A cabinet's rear wall has a service opening, 216 mm wide and 200 mm high, through which glue valves and a filter are reached. It needs a cover that comes off for service.

From the opening's lower corner nearest the hose: a heated hose, 40 mm thick, comes straight out at 70 mm across and 118 mm up. An 8 mm cable runs beside it, its centre 26 mm from the hose's. The hose ends in a 46 mm cuff, which has to pass through the cover. A rubber edging takes 3 mm all round inside any hole. A drip chute leaves through the bottom of the opening and fills it up to 27 mm. Above the chute, the wall is flat and free for 30 mm at both sides and the top. There is 230 V inside, so exposed metal must be earthed. 100 a year.

A flat cover is enough, since the wall behind it is flat. I cut it by laser from 1.5 mm DC01 steel and powder coat it.

It is 250 × 182 mm, lapping the opening by 17 mm at the sides and 10 mm at the top. Its lower edge is 28 mm above the sill, 1 mm over the chute, so drips still run out with the cover on. Four M4 screws sit in the lap, clear of the opening. They turn into press nuts in the wall, 234 mm apart across and 150 mm apart in height.

The hose hole is 70 mm. Its rubber edging leaves 64 mm, a radius of 32 mm; the cable's far side is at 30 mm, and the 46 mm cuff passes too.

A 4 mm hole takes a pressed-in earth stud. Its surroundings are masked from the powder, so the earth tag touches bare steel.

The model, in FreeCAD:

```python
"""Hatch. x runs across and z up; the wall's outer face is at y = 335, and the opening's lower corner nearest the hose at x = 42, z = 150."""

import FreeCAD as App
import Part
from FreeCAD import Vector

Y = Vector(0, 1, 0)
CLEAR = {2: 2.4, 2.5: 2.9, 3: 3.4, 4: 4.5, 5: 5.5, 6: 6.6, 8: 9}
DEPTH = 335
SHEET = 1.5
MANIFOLD_HOSE_X = 112
MANIFOLD_DELIVERY = 268
HATCH_AT = (150, 269)
HATCH_SIZE = (250, 182)
HATCH_SCREW_SPACING = (234, 150)
HATCH_HOSE = (MANIFOLD_HOSE_X, MANIFOLD_DELIVERY)
HATCH_HOLE = 70  # a hand and a spanner reach hose nut, filter and valves


def drill(part, spots, d, depth):
    """Cuts patterns of holes into the part that is being built."""
    return part.cut([Part.makeCylinder(d / 2, depth + 2, Vector(x, DEPTH - 1, z), Y) for x, z in spots])


def corners(centre, size):
    return [(centre[0] + a * size[0] / 2, centre[1] + b * size[1] / 2) for a in (-1, 1) for b in (-1, 1)]


def window(y, centre, size, depth, radius=2):
    """A rounded rectangle from a face inward."""
    box = Part.makeBox(size[0], depth, size[1], Vector(centre[0] - size[0] / 2, y, centre[1] - size[1] / 2))
    upright = [e for e in box.Edges if e.BoundBox.XLength < 0.01 and e.BoundBox.ZLength < 0.01]
    return box.makeFillet(radius, upright)


EARTH_STUD = (HATCH_AT[0] + 75, HATCH_AT[1] - 54)
HATCH_SCREWS = corners(HATCH_AT, HATCH_SCREW_SPACING)

hatch = window(DEPTH, HATCH_AT, HATCH_SIZE, SHEET, 4)
hatch = drill(hatch, HATCH_SCREWS, CLEAR[4], SHEET)
hatch = drill(hatch, [HATCH_HOSE], HATCH_HOLE, SHEET)
hatch = drill(hatch, [EARTH_STUD], 4, SHEET)

result = hatch
Part.show(result)
```
